Design the front cover of a rack cable manager, 20,000 a year, which hides the cords and the rack screws behind a face 482.6 mm wide and 88.1 mm high. Four moulded clips push over its long edges, centred 133.35 mm either side of the middle: each is 22.5 mm wide, nips a sheet of about 1.65 mm over its finish, bottoms 37.6 mm from the cover's centreline, and locks with a barb 6 mm wide that lies 23.5 to 26.6 mm from that line. The cover swings on either pair of clips, about an axis 35 mm from its centreline and 9 mm behind it, and must stay level against a brake of about 70 N mm, of which the clips' own weight uses 8; hands hold it by its edges.

The brake leaves about 62 N mm for the cover's own weight. A 1.5 mm sheet of 5052-H32 aluminium weighs 159 g and takes 1.56 N × 36.4 mm = 57 N mm. Steel of that thickness would take 166 N mm and drop.

With 0.08 mm of powder coat on each side, the sheet fills the clips' slots. It is a flat plate, 482.6 × 83 mm, so it covers all but the outer rims of the screws' heads and stays 2.5 mm inside the face at top and bottom. Corners have 6 mm radii for the hands.

Notches 23.1 mm wide and 3.85 mm deep let the clips sink into the edge and hold them sideways. Behind each lies an 8 × 3.6 mm window for the barb, with 0.2 mm of play at its locking face. One stroke of a compound die cuts everything; a brush then breaks the edges before coating.

The part in CadQuery (millimetres):

```python
"""Cover."""

import cadquery as cq

COAT_PLAY = 0.2
U = 44.45
WIDTH, HEIGHT = 482.6, 88.1
CLIP_X = 3 * U
BAR_DEPTH = 9
COVER_H = 83
COVER_R = 6
COVER_T = 1.5
CLIP_NOTCH_W, BARB_WINDOW = 23.1, (8, 3.6)  # under each clip
CLIP_W = 22.5
CLIP_TOP = 7
CLIP_T = 3.5
SLOT_R = 0.9
BARB_DROP = 8.5
AXIS_Z = HEIGHT / 2 - BAR_DEPTH  # the hinge axis, from the cover's middle
SLOT_FLOOR = CLIP_TOP - CLIP_T
NOTCH_Z = AXIS_Z + SLOT_FLOOR - SLOT_R  # the cover's notches and windows, from its middle
BARB_Z = AXIS_Z - BARB_DROP + COAT_PLAY - BARB_WINDOW[1] / 2

notches = (
    cq.Workplane("XZ")
    .rarray(2 * CLIP_X, COVER_H, 2, 2)
    .rect(CLIP_NOTCH_W, COVER_H - 2 * NOTCH_Z)
    .extrude(COVER_T)
)
windows = (
    cq.Workplane("XZ")
    .rarray(2 * CLIP_X, 2 * BARB_Z, 2, 2)
    .rect(*BARB_WINDOW)
    .extrude(COVER_T)
    .edges("|Y")
    .fillet(COVER_T / 2)
)

cover = (
    cq.Workplane("XZ")
    .rect(WIDTH, COVER_H)
    .extrude(COVER_T)
    .edges("|Y")
    .fillet(COVER_R)
    .cut(notches)
    .edges("|Y")
    .edges(
        cq.selectors.BoxSelector(
            (-CLIP_X - CLIP_W, -COVER_T, -COVER_H),
            (CLIP_X + CLIP_W, COVER_T, COVER_H),
        )
    )
    .fillet(COVER_T / 2)
    .cut(windows)
)

result = cover
```
